This part closes the output end of a rover's leg drive. It clamps the output bearing, carries the shaft seal and ends the axis's travel. We need 16 a year.

Heights are from the face of the arm that the drive stands on. The housing's end face is at 8 mm, 128 mm across, with a 90 mm bore, an O-ring in a groove 96.5 mm across outside, and sixteen M3 threads on a 117 mm circle. The bearing's outer ring, 90 mm, starts at 10 mm; its inner ring reaches 74 mm and must stay free. The seal is 70 × 78 × 5 mm.

A hardened 8 mm pin, its tip chamfered by 0.8 mm, stands 4 mm out of the arm, 48.5 mm from the axis. The housing must turn 125° round it and then stop, against 150 Nm. The leg also tilts the bearing with 473 Nm and lifts the housing with 610 N. Sand and rain reach the outside.

One turned ring can do all three jobs. A separate stop would need room that the 8 mm between arm and housing doesn't give.

The ring starts 0.5 mm above the arm. A spigot of 89.96 mm enters the housing and meets the bearing's outer ring, while the flange stays 0.15 mm off the housing, so the screws clamp the bearing and not the flange. A 0.8 mm recess keeps the ring off the bearing's inner ring. The seal sits in a 78 mm bore against a lip.

The stop is a milled arc groove, 8.4 mm wide and 4 mm deep, whose end centres are 125° apart. The pin's tip clears its floor by 0.5 mm. At 150 Nm the pin pushes with 3.1 kN on 8 × 2.7 mm: 143 MPa, and a hard stop adds a blow. That is why it is 7075 and not a softer alloy.

The tilt pulls the worst screw with 4 × 473 / (16 × 0.117) = 1.0 kN, which a high-strength M3 carries.

The model, in build123d:

```python
"""Swing retainer."""

import math
from collections import namedtuple
from build123d import *

def sin(angle):
    return math.sin(math.radians(angle))


def cos(angle):
    return math.cos(math.radians(angle))


def tan(angle):
    return math.tan(math.radians(angle))


SWING_IN = 35
SWING_OUT = 90
PLAY = 0.04  # off the diameter of a spigot or a bonded shaft
LEAD = 0.5  # lead-in chamfer
TRIPOD = 6.35  # camera thread 1/4-20 UNC
PITCH = {3: 0.5, 4: 0.7, 5: 0.8, 6: 1, TRIPOD: 1.27, 8: 1.25, 10: 1.5, 12: 1, 16: 1}  # M12 and M16 are fine threads
CLEAR = {3: 3.4, 4: 4.5, 5: 5.5, 6: 6.6, 8: 9}
CASE_R = 55
BAND_R = 64
RETAINER_Z = 4
CASE_FOOT = 8
RETAINER_NIP = 0.15  # the retainer stands off the housing, so that its screws clamp the bearing
NOSE_Z, NOSE_R = 0.5, 44  # where the nose round the seal starts, and its radius on a drive without a stop; here its radius is CASE_R
LIMIT_R = 48.5
LIMIT_D = 8
LIMIT_FLOOR = 4.5
BAND_SCREWS, BAND_SCREW_R = 16, 58.5
HUB_SCREWS, HUB_SCREW_R = 8, 51.5
ROLLER_OUT = 45
ROLLER_Z = 10
SEAL_R = 39
SEAL_Z = 2
SEAL_W = 5
Drilled = namedtuple("Drilled", "at d depth kind blind", defaults=("plain", False))  # at: z points out of the metal; kind: plain, tap, ream or seat


def ring(radius, angles, z=0, down=False):
    """Places on a circle about z, looking up or down."""
    return [Pos(radius * cos(a), radius * sin(a), z) * Rot(180 * down, 0, 0) for a in angles]


def evenly(count, start=0):
    return [start + 360 * k / count for k in range(count)]


def plain(places, d, depth):
    return [Drilled(at, d, depth) for at in places]


def pilot(hole):
    """Diameter and depth of the drill that goes before a tap or reamer."""
    if hole.kind == "tap":
        return round(hole.d - PITCH[hole.d], 1), hole.depth + 3 * PITCH[hole.d] * hole.blind
    if hole.kind == "ream":
        return round(hole.d - 0.2, 1), hole.depth
    return hole.d, hole.depth


def drill(holes):
    tools = [h.at * Pos(0, 0, -depth) * Solid.make_cylinder(d / 2, depth) for h in holes for d, depth in [(h.d, h.depth), *[pilot(h)] * (pilot(h)[1] > h.depth)]]
    add(tools, mode=Mode.SUBTRACT)


def chamfered(profile):
    """The corners of a profile; a third number on a corner is its chamfer."""
    points = []
    for before, here, after in zip(profile[-1:] + profile[:-1], profile, profile[1:] + profile[:1]):
        corner = Vector(*here[:2])
        steps = [(Vector(*other[:2]) - corner).normalized() * here[2] for other in (before, after)] if len(here) > 2 else [Vector()]
        points += [((corner + step).X, (corner + step).Y) for step in steps]
    return points


def outline(corners):
    """A face through corners; a third number on a corner is its radius."""
    points, ends, arcs = [Vector(*c[:2]) for c in corners], [], []
    for k, corner in enumerate(corners):
        back, on = ((points[n % len(points)] - points[k]).normalized() for n in (k - 1, k + 1))
        radius, half = corner[2] if len(corner) > 2 else 0, back.get_angle(on) / 2
        ends.append([points[k] + way * (radius and radius / tan(half)) for way in (back, on)])
        if radius:
            arcs.append(Edge.make_three_point_arc(ends[k][0], points[k] + (back + on).normalized() * (radius / sin(half) - radius), ends[k][1]))
    face = Face(Wire([Edge.make_line(ends[k - 1][1], ends[k][0]) for k in range(len(points))] + arcs))
    return face if face.normal_at().Z > 0 else -face


def turn(profile, mode=Mode.ADD):
    """Revolves a profile of (radius, z) about z."""
    revolve(Plane.XZ * outline(chamfered(profile)), Axis.Z, mode=mode)


def retainer_screws(z, corner):
    count, radius = (BAND_SCREWS, BAND_SCREW_R) if corner else (HUB_SCREWS, HUB_SCREW_R)
    return ring(radius, evenly(count, 180 / count), z, True)


def retainer(corner):
    r, top, (nose, outer) = ROLLER_OUT - PLAY / 2, CASE_FOOT - RETAINER_NIP, (CASE_R, BAND_R) if corner else (NOSE_R, CASE_R)
    return [(SEAL_R, NOSE_Z, LEAD), (nose, NOSE_Z, LEAD), (nose, RETAINER_Z), (outer, RETAINER_Z, LEAD), (outer, top), (r, top), (r, ROLLER_Z, 0.3),
            (SEAL_R + 1, ROLLER_Z), (SEAL_R + 1, ROLLER_Z - 0.8), (SEAL_R - 2, ROLLER_Z - 0.8), (SEAL_R - 2, SEAL_Z + SEAL_W), (SEAL_R, SEAL_Z + SEAL_W)]


def retainer_holes(corner):
    return plain(retainer_screws(RETAINER_Z, corner), CLEAR[3], CASE_FOOT - RETAINER_NIP - RETAINER_Z)


travel = SWING_IN + SWING_OUT

with BuildPart() as holder:
    turn(retainer(True))
    with BuildSketch():
        SlotArc(Edge.make_circle(LIMIT_R, start_angle=-travel / 2, end_angle=travel / 2), LIMIT_D + 0.4)
    extrude(amount=LIMIT_FLOOR, mode=Mode.SUBTRACT)
    drill(retainer_holes(True))

result = holder.part
```
